At the back of an indoor robot two distance sensors watch the floor for steps. Each needs a holder on a level tray, 100 holders a year.

Take the tray's top as z = 0 and the sensor's look in plan as x. The tray has M4 threads at x = -19, y = ±8, reached from above. The sensor is a block of 22 x 30 x 14 mm weighing 10 g, with its 30 mm side across. It looks out of the middle of its 22 x 30 face. That point has to lie at x = 29.7, z = 56.5, with the beam 45 degrees down. Two M3 threads, 5 mm deep, are in the opposite face at y = ±10.

The floor lies 450 mm under the sensor's face. The robot reacts to a jump of 40 mm in the distance, so the aim must not wander as it drives.

A strip with two bends puts the sensor where it belongs, and the bends themselves set its angle. One degree of error changes the measured distance by about 11 mm, against the 40 mm that counts as a step, so bending on a brake is good enough.

I use 2 mm 5052 aluminium, 30 mm wide like the sensor. With 10 g to carry it hardly moves, and it is laser cut with all holes before bending.

The foot is 28 mm long, with two 4.5 mm holes. The upright rises 48 mm, then the strip leans forward at 45 degrees for 40 mm. The sensor hangs on the lower face of this slant, centred 27 mm from the bend, so it sits on flat metal clear of the radius. Its M3 screws come from behind through 3.4 mm holes; an M3 x 6 enters the 5 mm thread by 4 mm.

The model, in FreeCAD:

```python
"""Cliff bracket."""

import FreeCAD as App
import Part
from FreeCAD import Vector

CLEAR = {3: 3.4, 4: 4.5, 5: 5.5, 6: 6.6, 8: 9.0}


def both_sides(*points):
    return [(x, side * y) for x, y in points for side in (-1, 1)]


SHEET, BEND_R = 2, 3
CLIFF_SENSOR, CLIFF_DIP, CLIFF_RISER, CLIFF_SLANT = (22, 30, 14), 45, 48, 40
CLIFF_HOLES, CLIFF_FOOT_HOLES = both_sides((0, 10)), both_sides((-19, 8))


def bent_strip(path, thickness, width, radius=BEND_R):
    """Sheet bent along a path through the middle of its thickness."""
    points = [Vector(x, width / 2, z) for x, z in path]
    lefts = [Vector(0, -1, 0).cross((b - a).normalize()) for a, b in zip(points, points[1:])]
    mitres = [(a + b) * (thickness / 2 / (1 + a.dot(b))) for a, b in zip([lefts[0], *lefts], [*lefts, lefts[-1]])]
    outline = [p - m for p, m in zip(points, mitres)] + [p + m for p, m in zip(points, mitres)][::-1]
    strip = Part.Face(Part.makePolygon(outline + [outline[0]])).extrude(Vector(0, -width, 0))
    for point, mitre, before, after in zip(points[1:], mitres[1:], lefts, lefts[1:]):
        inward = mitre if before.cross(after).y < 0 else mitre * -1
        for corner, r in ((point + inward, radius), (point - inward, radius + thickness)):
            middle = Vector(corner.x, 0, corner.z)
            edges = [e for e in strip.Edges if e.CenterOfMass.distanceToPoint(middle) < 0.001]
            strip = strip.makeFillet(r, edges)
    return strip


CLIFF_KNEE = App.Placement(Vector(0, 0, CLIFF_RISER), App.Rotation(Vector(0, 1, 0), 90 + CLIFF_DIP))
CLIFF_SEAT = CLIFF_KNEE * App.Placement(Vector(CLIFF_SENSOR[0] / 2 + 2 - CLIFF_SLANT, 0, SHEET / 2), App.Rotation())
CLIFF_END = CLIFF_KNEE.multVec(Vector(-CLIFF_SLANT, 0, 0))


def make_cliff_bracket():
    path = [(-28, SHEET / 2), (0, SHEET / 2), (0, CLIFF_RISER), (CLIFF_END.x, CLIFF_END.z)]
    bracket = bent_strip(path, SHEET, CLIFF_SENSOR[1])
    holes = [Part.makeCylinder(CLEAR[4] / 2, SHEET, Vector(x, y, 0)) for x, y in CLIFF_FOOT_HOLES]
    down = CLIFF_SEAT.Rotation.multVec(Vector(0, 0, -1))
    for x, y in CLIFF_HOLES:
        holes.append(Part.makeCylinder(CLEAR[3] / 2, SHEET, CLIFF_SEAT.multVec(Vector(x, y, 0)), down))
    return bracket.cut(holes)


result = make_cliff_bracket()
Part.show(result)
```
